A drone's deck has open windows between 42 and 116 mm and between 130 and 174 mm from its centre, and this part shuts them from below against rain over the electronics bay; ten are needed a year. It lies on the deck's flat underside, at least 13 mm inside the bay wall's outer face, which runs through (0, −227), (107, −227), (107, −177) and (188, −127), then on a 227 mm arc to (227, 0), repeats every 90° and is turned by −28° as a whole. It must clear eight 8 mm pillars on a 189 mm radius, 5° each side of the diagonals, two 12 mm hoses on 186 mm at −112° and −68°, four 10 mm spacers at (±20, ±20), the central 20 mm hole, 12 mm bodies at (170, −46) and (−174, 44), and 46 × 19 mm flanges, with corners rounded to 4 mm, at (±45, 168).

One sheet closes every window, so there are no separate patches to place or to peel. It only has to stop rain, so 0.25 mm polycarbonate film with an adhesive face is enough, and it weighs about 40 g.

The edge runs 14 mm inside the wall's outer face, which leaves the wall's sealing face free. Every round body has a hole 1 mm larger than itself, and so has each flange. Film laid by hand can then sit half a millimetre off without riding up on a pillar.

The narrowest strip left to stick is beside the hoses: 186 − 6.5 − 174 = 5.5 mm. Larger holes there would eat into that seal.

Laser cutting makes the outline and all the holes in one pass and needs no die, which ten pieces a year would not repay.

The model, in build123d:

```python
"""Deck liner, seen from above. Its upper face, at z = LINER, has the adhesive and lies on the deck's underside."""

import math
from build123d import *

MOTOR_R, BOOM_SKEW = 707.5, 17
BOOM_ANGLE = BOOM_SKEW - 45
BOOM_Y = -MOTOR_R * math.sin(math.radians(BOOM_SKEW))
HINGE, FOLD = (240, -175), 90
DISC_R = 228
WALL_R = DISC_R - 1
NOTCH_ANGLE = -34
PARTITION = (107, -177)
WALL_INSET = 6.5
PILLAR_D = 8
POST_BOLT = 20  # half the side of the post's bolt square
POST_SPACER_D = 10
STEM_WAY = 20
LINER = 0.25
HOSE_D = 12
SOCKET_AT = [(-45, 168), (45, 168)]
SOCKET_FLANGE = (46, 19)
RING_PIN_R = 211
LINK_L = 200
LINK_POST = (335, BOOM_Y)
SHOE_HALF = 9
SHOE_BOLT_R = 189
SHOE_BOLT_ANGLE = 5
LOCK_R = 186
OVERTRAVEL = 0.1  # degrees; it cancels out of the hoses' angles


def polar(r, angle):
    return r * math.cos(math.radians(angle)), r * math.sin(math.radians(angle))


def ring_pin_angle(fold):
    """The angle of a pin on the drone's fold ring, with a boom folded so far; the ring's turn is the angle between the two hoses."""
    post = Vector(HINGE) + (Vector(LINK_POST) - Vector(HINGE)).rotate(Axis.Z, fold)
    spread = math.acos((post.length**2 + RING_PIN_R**2 - LINK_L**2) / (2 * post.length * RING_PIN_R))
    return math.degrees(math.atan2(post.Y, post.X) + spread)


RING_TURN = ring_pin_angle(FOLD) - ring_pin_angle(0)
TAB_FROM, TAB_TO = -135 + SHOE_HALF + OVERTRAVEL, -45 - SHOE_HALF - RING_TURN - OVERTRAVEL
LOCK_ANGLE = (TAB_FROM + TAB_TO) / 2
SHOE_BOLTS = [polar(SHOE_BOLT_R, 45 + 90 * k + s * SHOE_BOLT_ANGLE) for k in range(4) for s in (-1, 1)]
GNSS_AT = (170, -46)
WHIP_AT = (-174, 44)
ARRESTER_D = 12


def corners(size):
    return [(sx * size[0] / 2, sy * size[1] / 2) for sx, sy in ((1, 1), (-1, 1), (-1, -1), (1, -1))]


POST_BOLTS = corners((2 * POST_BOLT, 2 * POST_BOLT))
LOCK_ANGLES = [LOCK_ANGLE, LOCK_ANGLE + RING_TURN]
LOCK_HOLES = [polar(LOCK_R, angle) for angle in LOCK_ANGLES]
NOTCH = polar(WALL_R, NOTCH_ANGLE)
BAY_RUN = [(PARTITION[0], -WALL_R), PARTITION]


def wall_plan(run, inset=0):
    """What the bay's wall encloses, so far inside its outer face, with this run of corners repeated every 90 degrees."""
    with BuildSketch(mode=Mode.PRIVATE) as plan:
        with BuildLine():
            for k in range(4):
                *straight, end = (Vector(p).rotate(Axis.Z, 90 * k) for p in ((0, -WALL_R), *run, NOTCH, (WALL_R, 0)))
                Polyline(*straight)
                RadiusArc(straight[-1], end, -WALL_R)
        make_face()
        if inset:
            offset(amount=-inset)
    return plan.sketch


with BuildPart() as part:
    with BuildSketch():
        add(wall_plan(BAY_RUN, 2 * WALL_INSET + 1), rotation=BOOM_ANGLE)
        for places, d in ((SHOE_BOLTS, PILLAR_D), (LOCK_HOLES, HOSE_D), (POST_BOLTS, POST_SPACER_D), ([(0, 0)], STEM_WAY), ([GNSS_AT, WHIP_AT], ARRESTER_D)):
            with Locations(places):
                Circle(d / 2 + 0.5, mode=Mode.SUBTRACT)
        with Locations(SOCKET_AT):
            RectangleRounded(SOCKET_FLANGE[0] + 1, SOCKET_FLANGE[1] + 1, 4, mode=Mode.SUBTRACT)
    extrude(amount=LINER)

result = part.part
```
